- Carries one of two rows of magnets on a servo motor's rotor; two identical cores stand end to end, 43.4 mm long together.
- Shaft seat: 16.04 mm, plain. The cores are pressed on.
- Magnets: ten to a core, bonded on, inner radius 13 mm, 21.2 mm long, with 1 mm between neighbours' sides and edges 2.5 mm thick. They need placing round the core while the adhesive cures.
- The stator's cogging repeats every 6°, so the two rows must stand 3° apart.
- Two steel dowels, 2 × 16 mm, may join the cores.
- Torque 4.5 N m for both cores, speed 6,000 rpm, temperature 100 °C.
- 120,000 a year.

The magnets' field stands still in the core, so it needs no thin sheets. Solid iron, pressed from powder and sintered, gives the ribbed outline directly at 120,000 a year. The bore is then sized.

The core is 26 across and 21.7 long, which leaves each magnet 0.25 short at both ends. Ten ribs, 0.8 wide and 0.6 high, place the magnets with 0.1 to spare on each side and stay well below their edges.

The 3° comes from a single shape. Two dowel holes are drilled in one face, turned 1.5° from the magnets' pattern. When the second core is turned end for end, the two offsets add up. The holes lie at radius 10.5, with about 1.5 mm of iron both inside and outside, and 1.1 mm at the bore's chamfer. They are 8.5 deep, so the pair holds a 16 mm dowel with 1 mm spare. Both ends of the bore are chamfered for pressing.

The model, in CadQuery:

```python
"""Rotor core."""

import math
import cadquery as cq

SHEETS = 124
SHEET_T = 0.35
STACK = SHEETS * SHEET_T
ROTOR_BORE = 16
BORE_LEAD = 0.4
POLES, SKEW = 10, 3
YOKE_D, ROW_L, RIB_W, RIB_H = 26, STACK / 2, 0.8, 0.6
DOWEL_AT = 10.5
DOWEL_HOLE = 2.05
DOWEL_DEPTH = 8.5


def turned(x, y, degrees):
    """The point (x, y) turned about the origin."""
    c, s = math.cos(math.radians(degrees)), math.sin(math.radians(degrees))
    return (x * c - y * s, x * s + y * c)


DOWELS = [turned(side * DOWEL_AT, 0, SKEW / 2) for side in (-1, 1)]  # on a rotor core; the second core is turned end for end

yoke = (
    cq.Workplane("XY")
    .circle(YOKE_D / 2)
    .circle(ROTOR_BORE / 2)
    .extrude(ROW_L)
    .edges(cq.selectors.RadiusNthSelector(0))
    .chamfer(BORE_LEAD)
)

rib = cq.Workplane("XY").rect(2 * RIB_H, RIB_W).extrude(ROW_L).edges("|Z").fillet(0.2)
ribs = (
    cq.Workplane("XY")
    .polarArray(YOKE_D / 2, 180 / POLES, 360, POLES)
    .eachpoint(lambda loc: rib.val().moved(loc))
)

core = (
    yoke.union(ribs)
    .faces(">Z")
    .workplane(origin=(0, 0, ROW_L))
    .pushPoints(DOWELS)
    .hole(DOWEL_HOLE, DOWEL_DEPTH)
)

result = core
```
